With the motor uncoupled, the operator of a tablet press turns its worm shaft by hand at this wheel, which must pass 19 N m; when the press runs, the wheel spins along at up to 994 rpm within reach of people. Measured outward from the end face of the shaft's last bearing, the 17 mm shaft becomes a 12 mm square from 50 to 75.5 mm and ends in an M6 thread; the bearing's inner ring is 22.8 mm across, its fixed holder is 76 mm across and flush with it, and a sheet cover lies 14 mm behind. The front needs a flat for a ring-shaped plate of 63 to 94 mm diameter, and 60 wheels are made a year in a dry, dusty room.

A wheel that spins at 994 rpm beside people should have nothing that catches a sleeve. I therefore use a closed web with a rounded rim, and no spokes or crank handle. Sand-cast A356 gives this dished form from one pattern, which suits 60 a year.

The rim is 206 mm across, so 19 N m takes 19 / 0.103 = 184 N, shared by two hands. It starts 62 mm out, which leaves 76 mm for fingers in front of the cover. Its sides draft 3° both ways from the middle.

The hub touches only the bearing's inner ring, on a 22 mm collar; the rest stands back 2 mm from the fixed holder. The square hole ends at 76 mm, 0.5 mm beyond the shaft, so the end screw clamps the wheel and not the shaft. Pressure on the square's edges is about 3 x 19,000 / (12² x 23.5) = 17 MPa. A 28 mm recess takes the screw's washer, and the web's front is flat for the plate.

The model, in build123d:

```python
"""Side handwheel."""

import math
from build123d import *

HERE = Location()
ADD = Mode.ADD
CUT = Mode.SUBTRACT
STOCK = 3


def tan(angle):
    return math.tan(math.radians(angle))


def corners(x, y):
    return [(-x, -y), (x, -y), (x, y), (-x, y)]


SIDE_WHEEL_D = 206
SIDE_RIM_Z = (62, 94)


def outline(points):
    """A face through (x, y) or (x, y, corner radius)."""
    with BuildSketch() as s:
        Polygon(*[p[:2] for p in points], align=None)
        for x, y, r in [p for p in points if len(p) == 3]:
            fillet(s.vertices().sort_by_distance((x, y, 0))[0], r)
    return s.sketch


def square(across):
    return outline(corners(across / 2, across / 2))


def prism(sketch, z0, z1, place=HERE, mode=ADD):
    extrude(place * Pos(0, 0, z0) * sketch, z1 - z0, dir=Plane(place).z_dir, mode=mode)


def turn(profile, place=HERE, mode=ADD):
    """Revolves (r, z) or (r, z, corner radius) about the place's z."""
    revolve(place * (Plane.XZ * outline(profile)), Axis(place.position, Plane(place).z_dir), mode=mode)


def stepped(z, steps):
    points = []
    for d, to in steps:
        points, z = points + [(d / 2, z), (d / 2, to)], to
    return points


def bore(z, *steps, place=HERE, lead=(0, 0)):
    """A stepped bore; lead chamfers its two mouths."""
    (r0, z0), *middle, (r1, z1) = stepped(z, steps)
    low, high = [(r0 + lead[0], z0), (r0, z0 + lead[0])], [(r1, z1 - lead[1]), (r1 + lead[1], z1)]
    turn([(0, z0), *low[not lead[0]:], *middle, *high[not lead[1]:], (0, z1)], place, CUT)


def rim(r, z0, z1):
    """A handwheel's rim in section, with draft both ways from its middle."""
    half = (z1 - z0) / 2
    return [(r - half * tan(3), z0, half - 2), (r, z0 + half), (r - half * tan(3), z1, half - 2)]


def side_handwheel_pattern():
    r, (back, front) = SIDE_WHEEL_D / 2, SIDE_RIM_Z
    return turned([(0, -STOCK), (21, -STOCK), (22.5, 50, 10), (r - 22, back), *rim(r, back, front), (r - 26, front, 10), (r - 34, 74, 12), (52, 70), (28.5, 70, 2.5), (28, 80, 3), (0, 80)])


def turned(profile):
    with BuildPart() as p:
        turn(profile)
    return p.part


with BuildPart() as p:
    add(side_handwheel_pattern())
    turn([(0, -STOCK), (25, -STOCK), (25, 2), (11, 2), (11, 0), (0, 0)], mode=CUT)  # bears on the inner ring only
    bore(0, (17, 52), (12, 76), (28, 80))
    prism(square(12), 52, 76, mode=CUT)

result = p.part
```
